Closure for a 50 ml polypropylene centrifuge tube, used once. All depths are below the tube's rim.

The rim is 29.3 mm across outside. The mouth is chamfered from 28.3 mm to 27.7 mm over 0.6 mm, then the bore narrows by 0.019 mm per millimetre, to 27.6 mm at 3.5 mm. The neck thread is 31.8 x 2 mm, right hand, three starts, root 30.2 mm, from 2 to 9.5 mm deep. The barrel below it is 29.3 mm.

Standard racks put the closed top 2 mm above the rim. Grippers need 34 to 35.5 mm across and 12 to 14 mm of height; neighbours stand at 36 mm pitch.

It must hold 95 kPa from inside, yet open in a gloved hand at 0.7 N m or less. It is gamma sterilised, wiped with ethanol and kept at 4 to 40 °C. The maker's presses run one plastic at a time, and 200,000 a year leaves no money for extra pieces.

One plastic and no extra piece rule out a liner, so the cap seals with a plug lip of its own. The lip is 4.5 mm long and about 0.8 mm thick, and its bead is 0.3 mm larger than the bore. A bevel leads it into the mouth, and pressure from inside pushes it outward onto its seat. The ceiling then stops on the rim.

HDPE is soft enough for the lip to flex. Behind the bead it steps in by 0.25 mm, which strips from the mould at about 1.8% strain.

The thread's crests are cut back to 30.2 mm and pass the rim with 0.45 mm a side, so a cap set on askew can drop square. Behind the thread the skirt is 0.9 to 1 mm thick.

Outside, 72 drafted ribs stand 0.3 to 0.4 mm proud above a plain band, 34.6 mm across. The gate sits in a dimple in the top.

The model, in CadQuery:

```python
"""Cap, mouth down: z = 0 is its open edge, and the tube's rim comes at z = 10.6.

CAP_Z, THREAD_FOOT, THREAD_TOP and the z of bore() are heights above the tube's tip.
"""

from math import radians, sqrt, tan
import cadquery as cq

HEIGHT = 115
DRAFT = 0.6  # degrees
LEAN = tan(radians(DRAFT))
ROOT_R = 0.3  # in inside corners
CAP_D = 34.6
CAP_H = 12.6
CAP_TOP = 2
CAP_EDGE = 0.5
BAND_H = 1.2
BAND_STEP = 0.4
BAND_EDGE = 0.3
RIBS = 72
RIB_FOOT_R = 0.55
RIB_TOP_R = 0.45
RIB_SUNK = 0.15
RIB_L = 11.1
FIELD_D = 31.4
FIELD_DEPTH = 0.15
DIMPLE_D = 2.8
DIMPLE_DEPTH = 0.4
PIP_D = 1
SKIRT_BORE = 32.1
LIP_H = 4.5
LIP_WALL = 0.8
LIP_LAND = 0.5  # the bead that seals
LIP_SQUEEZE = 0.3  # of the bead in the mouth, on the diameter
LIP_RELIEF = (0.25, 0.8)  # behind the bead, across and along
LIP_BEVEL = (0.3, 1)  # across, along
CAP_Z = HEIGHT - CAP_H
CEILING = CAP_H - CAP_TOP
TUBE_H = HEIGHT - CAP_TOP
WALL = 0.9
CONE_H = 15
SHOULDER_D = 27.6
NECK_D = 29.3  # of the barrel under the thread, and of the rim over it
NECK_H = 9.5
TAPER = (NECK_D - SHOULDER_D) / 2 / (TUBE_H - NECK_H - CONE_H)
THREAD_D = 31.8
CREST_D = 30.2  # over the truncated crests in the cap, which drop past the rim with 0.45 a side
PITCH = 2
STARTS = 3
TURNS = 1.25
THREAD_FLANK = 0.5
RUN_OUT = 0.5  # of the cap's thread beyond the neck's
LEAD = STARTS * PITCH
THREAD_FOOT = TUBE_H - NECK_H
THREAD_TOP = THREAD_FOOT + TURNS * LEAD


def bore(z):
    """Radius inside the barrel at height z."""
    return SHOULDER_D / 2 - WALL + (z - CONE_H) * TAPER


def lip_bead():
    """Radius over the bead of the cap's plug lip."""
    return bore(TUBE_H - LIP_H + LIP_BEVEL[1]) + LIP_SQUEEZE / 2


def corner(x, z):
    """Selector for the corner of a section at this point."""
    return cq.selectors.NearestToPointSelector((x, z, 0))


root = CAP_D / 2 - BAND_STEP
thread_foot, thread_top = THREAD_FOOT - CAP_Z, THREAD_TOP + RUN_OUT - CAP_Z
lip_end = CEILING - LIP_H
seal_end = lip_end + LIP_BEVEL[1]
lip_seal = lip_bead()
lip_root = lip_seal - LIP_RELIEF[0]
lip_inside = lip_root - LIP_WALL - LIP_H * LEAN

# One grip rib: tapered, with a round end
rib = (
    cq.Workplane("XZ")
    .lineTo(RIB_FOOT_R, 0)
    .lineTo(RIB_TOP_R, RIB_L)
    .threePointArc((RIB_TOP_R * sqrt(0.5), RIB_L + RIB_TOP_R * sqrt(0.5)), (0, RIB_L + RIB_TOP_R))
    .close()
    .revolve(360, (0, 0, 0), (0, 1, 0))
)

# Top and skirt, with a plain band at the mouth; the thread ends under a solid corner
outline = [
    (SKIRT_BORE / 2, 0),
    (CAP_D / 2, 0),
    (CAP_D / 2 - BAND_H * LEAN, BAND_H),
    (root - BAND_H * LEAN, BAND_H),
    (root - CAP_H * LEAN, CAP_H),
    (0, CAP_H),
    (0, CEILING),
    # Plug lip, whose bead seals in the tube's mouth
    (lip_inside, CEILING),
    (lip_root - LIP_WALL, lip_end),
    (lip_seal - LIP_BEVEL[0], lip_end),
    (lip_seal, seal_end),
    (lip_seal, seal_end + LIP_LAND),
    (lip_root, seal_end + LIP_LAND + LIP_RELIEF[1]),
    (lip_root, CEILING),
    # Thread's corner and the skirt's bore
    (CREST_D / 2, CEILING),
    (CREST_D / 2, thread_top + THREAD_FLANK),
    (THREAD_D / 2, thread_top),
    (THREAD_D / 2, thread_foot),
    (SKIRT_BORE / 2 - thread_foot * LEAN, thread_foot - THREAD_FLANK),
]
section = (
    cq.Sketch()
    .polygon(outline + outline[:1])
    .vertices(corner(root - CAP_H * LEAN, CAP_H))
    .fillet(CAP_EDGE)
    .reset()
    .vertices(corner(CAP_D / 2, 0))
    .fillet(BAND_EDGE)
    .reset()
    .vertices(corner(CREST_D / 2, CEILING) + corner(lip_root, CEILING) + corner(lip_inside, CEILING))
    .fillet(ROOT_R)
    .reset()
)
cap = cq.Workplane("XZ").placeSketch(section).revolve(360, (0, 0, 0), (0, 1, 0))

# Grip ribs
rib = (
    rib.rotate((0, 0, 0), (0, 0, 1), 180)
    .rotate((0, 0, 0), (0, 1, 0), -DRAFT)
    .translate((0, 0, BAND_H / 2))
)
ribs = (
    cq.Workplane("XY")
    .polarArray(root - RIB_SUNK - BAND_H * LEAN, 0, 360, RIBS)
    .eachpoint(lambda loc: rib.val().moved(loc))
)
cap = cap.union(ribs)

# Sunk field on top, and the dimple round the gate's pip
top = cq.Workplane("XY", origin=(0, 0, CAP_H))
cap = cap.cut(top.circle(FIELD_D / 2).circle(PIP_D / 2).extrude(-FIELD_DEPTH))
top = cq.Workplane("XY", origin=(0, 0, CAP_H))
cap = cap.cut(top.circle(DIMPLE_D / 2).circle(PIP_D / 2).extrude(-DIMPLE_DEPTH))

result = cap
```
